Six springs go into each busway plug-in unit, 9,000 a year: four press a contact blade against the far wall of its pocket, and two earth the unit's hangers to the duct's rails. Each is held at one end by a 4 mm rivet, the datum; a blade is 17 mm wide, its pocket starts 9 mm from the rivet, and its bevelled tip begins at 32.5 mm, while a rail covers the whole length of the spring once the unit is seated. The space to be bridged is 3.24 mm at a blade and 3.25 mm at a hanger, and the unit slides in along the spring's length, rivet end last, indoors and warm from 150 A.

Both places leave almost the same space, so one shape serves all six. Beryllium copper springs and conducts, which the earthing pair needs. At 9,000 a year a blanking die pays, and hard 0.61 mm strip needs no heat treatment afterwards. Silver plating keeps the contact clean.

The leaf is 14 mm wide, narrower than the blade. From a flat round the rivet it rises to a bow that peaks 17 mm out and returns to the surface at 29 mm, short of the blade's bevel. The peak therefore sits 8 mm inside the pocket, and the free end can slide as the bow flattens.

The bow stands about 3.9 mm high, so a 3.24 mm space squeezes it by 0.7 mm. Its slopes of about 16° lead it in and out. The push-in force is to be measured.

CAD program (build123d, mm):

```python
"""Contact leaf. A bow that presses the stab against its pocket, or earths the hanger before the stabs go live"""

from build123d import *

FOIL = 0.61
CUT = Mode.SUBTRACT
LENGTH = 490


def rounds(points, d, z0, z1, mode=Mode.ADD, taper=0, plane=Plane.XY):
    """Circles at z0 above a plane, drawn to z1."""
    with BuildSketch(plane.offset(z0)) as plan:
        with Locations(*points):
            Circle(d / 2)
    extrude(plan.sketch, z1 - z0, taper=taper, mode=mode)


def holes(points, d, plane=Plane.XY):
    rounds(points, d, -LENGTH, LENGTH, CUT, plane=plane)


def bent(path, t, width, plane=Plane.XZ, r=None):
    """Sheet bent along its middle line; the inside radius is one thickness unless given."""
    with BuildSketch(plane) as section:
        for side in (Side.LEFT, Side.RIGHT):
            with BuildLine():
                FilletPolyline(*path, radius=(r or t) + t / 2)
                offset(amount=t / 2, side=side)
            make_face()
    extrude(section.sketch, width / 2, both=True)


CENTRE = [(0, 0)]

z = FOIL / 2
with BuildPart() as leaf:
    bent([(-4.5, z), (5, z), (17, z + 3.5), (29, z)], FOIL, 14, r=4)
    holes(CENTRE, 4.1)

result = leaf.part
```
